Both ends of an open toothed belt lie in the grooves of a 40 mm long block under a machine carriage, and this part keeps their teeth from lifting out when the drive pulls with up to 200 N. From the belt's lower edge, the belt reaches up 15 mm and its back stands 1.2 mm proud of the block's face; the carriage's underside is at 16 mm, and above that the block continues as a 16 mm wide neck to 23.5 mm, inside a window 21.5 mm wide, with two M3 threads 8 mm apart at 18.5 mm. Take the teeth's outward push as 100 N at the middle of the belt, keep part and screw heads within 8 mm of the block's face in the window, and the part within 5 mm of it below the carriage, where the wall of the machine bed's trough stands 5.8 mm away, and plan for 900 a year, three to a machine.

The screws can only sit above the belt, so the plate works as a short cantilever. Milled 6061-T6, 3 mm thick over the belt, carries it: 100 N acts 11 mm below the screws, where their holes leave 9.2 mm of width, 4.2 mm thick, and that gives 41 MPa.

Above the belt the plate has a heel, 1.2 mm thicker, which rests on the block's face. It matches the height of the belt's back, so the plate stays parallel when the screws are tightened. Without it, the plate would tip about the belt's upper edge and free the lower half of the teeth.

The body covers the full 40 mm of the block, with all its grooves, and stops 0.5 mm below the carriage. The neck is 16 mm wide, like the block's, and passes up through the window. Two 3.4 mm holes take the M3 screws, and the belt itself is not pierced.

The part in OpenSCAD (millimetres):

```openscad
// Belt clamp. The belt's lower edge is at z = 7 and the block's face at y = 9.17; the part lies on the +y side of that face.

$fn = 96;
eps = 0.01;

CLEAR = 3.4;  // M3
SEAT_W = 10;
BLOCK_H = 13;
BELT_T = 1.2;
BELT_AT = 7;
PULLEY_D = 18.34;
ANCHOR_L = 40;
ANCHOR_NECK = 16;
ANCHOR_TOP = 30.5;
CLAMP_T = 3;
CLAMP_SCREWS = 8;
CLAMP_SCREW_W = 25.5;
HEEL_W = 23;
BLOCK_TOP = SEAT_W + BLOCK_H;

STRAND = PULLEY_D / 2;
CLAMP_FACE = STRAND + BELT_T;

// Points on an arc about (x, y), from angle a0 to a1.
function arc(x, y, r, a0, a1, n = $fn / 4) =
    [for (i = [0:n]) let (a = a0 + (a1 - a0) * i / n) [x + r * cos(a), y + r * sin(a)]];

function symmetric(half) =
    concat(half, [for (i = [len(half) - 1:-1:0]) [-half[i][0], half[i][1]]]);

module along_y(y0, y1) {
    translate([0, y1, 0])
        rotate([90, 0, 0])
            linear_extrude(height = y1 - y0)
                children();
}

module anchor_outline(shoulder, corner = 0.5, neck = 3, top = 1) {
    polygon(symmetric(concat(
        arc(ANCHOR_L / 2 - corner, BELT_AT + corner, corner, -90, 0),
        arc(ANCHOR_L / 2 - corner, shoulder - corner, corner, 0, 90),
        arc(ANCHOR_NECK / 2 + neck, shoulder + neck, neck, 270, 180),
        arc(ANCHOR_NECK / 2 - top, ANCHOR_TOP - top, top, 0, 90)
    )));
}

difference() {
    along_y(STRAND, CLAMP_FACE + CLAMP_T)
        anchor_outline(BLOCK_TOP - 0.5);

    // belt recess, below the heel
    translate([-ANCHOR_L, STRAND - eps, 0])
        cube([2 * ANCHOR_L, BELT_T + eps, HEEL_W]);

    // anchor screws
    along_y(STRAND - eps, CLAMP_FACE + CLAMP_T + eps)
        for (s = [-1, 1])
            translate([s * CLAMP_SCREWS / 2, CLAMP_SCREW_W])
                circle(d = CLEAR);
}
```
